A gearmotor drives a conveyor screw through a coupling that takes only small errors of line. Its height has to be set at assembly, and this part does that, one under each side of the gearbox.

The gearbox stands on a flat steel shelf, 146 mm below the screw's axis. Its own shaft is 145 mm above its feet. The foot plate is 212 mm across and 180 mm along the shaft. Four M12 bolts pass through it and the shelf, 180 mm apart across and 145 mm along, centred on the foot plate.

The fitter must be able to change the part with the bolts slack but still in place. He has 123 mm free beside each 180 mm edge of the foot plate.

At a full-torque start the gearbox presses down on one side with 1,000 N m / 0.18 m = 5.6 kN, besides its weight. The hall is dusty, from -10 to +40 °C. Make 240 a year, and allow for other thicknesses in the same outline.

The shelf and the gearbox leave 146 - 145 = 1 mm to fill, so the nominal shim is 1 mm sheet. Other thicknesses can be cut from the same outline when a machine needs them.

It is laser-cut from stainless 304, which needs no coating. Paint would add its own uncertain thickness to a part that exists to set a height.

Each shim is a strip 36 mm wide and 180 mm long, as long as the foot plate and flush with its outer edge. Two slots, 14 mm wide and 145 mm apart, clear the M12 bolts. They open toward the middle of the gearbox, so with the bolts slack and the gearbox eased up, the strip pulls straight out sideways. Closed holes would mean taking the bolts out. Outside each slot 9 mm of metal remains, which keeps the strip in one piece.

The strip is symmetrical, so the same part turned round fits the other side. Its area of about 5,700 mm² carries the 5.6 kN at 1 N/mm².

The part in build123d (millimetres):

```python
"""Gearbox shim. Its slots open inward, so that it is changed with the bolts in place."""

from build123d import *

CLEARANCE_HOLE = {4: 4.5, 5: 5.5, 8: 9, 10: 11, 12: 14, 14: 16, 20: 22}
SHIM_W, SHIM_T = 36, 1  # under the gearbox's feet, picked to bring the shafts into line
GEARBOX_FOOT_W = 212
GEARBOX_FOOT_L = 180
GEARBOX_FOOT_CORNER = 5
GEARBOX_HOLES_ACROSS, GEARBOX_HOLES_ALONG = 180, 145

edge, slot = GEARBOX_FOOT_W / 2, CLEARANCE_HOLE[12]
with BuildPart() as shim:
    with BuildSketch():
        with Locations((edge - SHIM_W / 2, 0)):
            RectangleRounded(SHIM_W, GEARBOX_FOOT_L, GEARBOX_FOOT_CORNER)
        with Locations(*[(GEARBOX_HOLES_ACROSS / 2 - SHIM_W / 2, side * GEARBOX_HOLES_ALONG / 2) for side in (-1, 1)]):
            SlotCenterToCenter(SHIM_W, slot, mode=Mode.SUBTRACT)
    extrude(amount=SHIM_T)

result = shim.part
```
